- Shower head for a hand gun that dispenses purified water; users unscrew it by hand to soak it.
- Datum: the barrel's lower shoulder, 18 mm across (z = 0, water flows toward negative z).
- The barrel ends in a spout with an M14 x 1 outer thread, 5 mm long and with a 9 mm bore.
- An EPDM O-ring, 9.5 x 1.5, seals at the spout's end.
- Flow 0.5 L/min, as a soft shower that falls into a narrow neck without splashing.
- The parked gun is lowered through a 20.9 mm hole, nozzle first. Its shoulder then stands 236 mm above the bench, and 190 mm must stay clear for a beaker.
- Only materials that give nothing off to pure water.
- 2,000 a year.

A soft shower needs a low speed from a small face. Sixteen holes of 0.6 mm, in rings of 1, 5 and 10, total 4.5 mm². At 0.5 L/min the water leaves at about 1.8 m/s, from a tip only 7.6 mm across.

The part is moulded in polypropylene, which is clean in pure water. It is 23 mm long, so 213 mm stays free above the bench, and at 18 mm across it passes the parking hole.

Its rim lands on the barrel's shoulder. That fixes the gap at the spout's end at 1.2 mm, a 20% squeeze on the O-ring however hard it is tightened. The ring's seat is 12.7 mm across, smaller than the thread's core, so the mould's threaded core can unscrew past it. Twelve flutes hold the part while that core turns, and later give wet fingers a grip. The wall at the holes is 1.2 mm thick, which keeps the pins for them short.

CAD program (build123d, mm):

```python
"""Nozzle. The O-ring's seat is smaller than the thread's core; the flutes give the fingers a grip, and hold it while the mould's core unscrews."""

from build123d import *

DOWN = (Align.CENTER, Align.CENTER, Align.MAX)
CUT = Mode.SUBTRACT
BARREL_D = 18
BARREL_BORE = 9
NOZZLE_THREAD, NOZZLE_GRIP, NOZZLE_DEPTH, NOZZLE_L, NOZZLE_TIP, JET_D, JET_L = 14, 5, 5.2, 23, 7.6, 0.6, 1.2
JET_RINGS = [(0, 1), (1.1, 5), (2.1, 10)]  # radius, holes
GLAND_DEPTH = 1.2


def turned(*profile):
    """A profile of (diameter, z) corners, revolved about z."""
    with BuildPart() as part:
        with BuildSketch(Plane.XZ):
            Polygon([(d / 2, z) for d, z in profile], align=None)
        revolve(axis=Axis.Z)
    return part.part


step, floor, seat = -NOZZLE_DEPTH, -NOZZLE_GRIP - GLAND_DEPTH, NOZZLE_THREAD - 1.3
with BuildPart() as nozzle:
    add(turned((NOZZLE_THREAD, 0), (BARREL_D, 0), (BARREL_D - 0.4, -8), (10.5, -12), (9, -14.5), (NOZZLE_TIP, -NOZZLE_L), (0, -NOZZLE_L),
               (0, JET_L - NOZZLE_L), (5.2, JET_L - NOZZLE_L), (6, -11), (BARREL_BORE - 0.1, -8), (BARREL_BORE, floor), (seat, floor), (seat, step), (NOZZLE_THREAD, step)))
    with PolarLocations(BARREL_D / 2 + 1.2, 12):
        Cone(1.85, 1.4, 12, align=DOWN, mode=CUT)
    for radius, count in JET_RINGS:
        with PolarLocations(radius, count):
            Hole(JET_D / 2)

result = nozzle.part
```
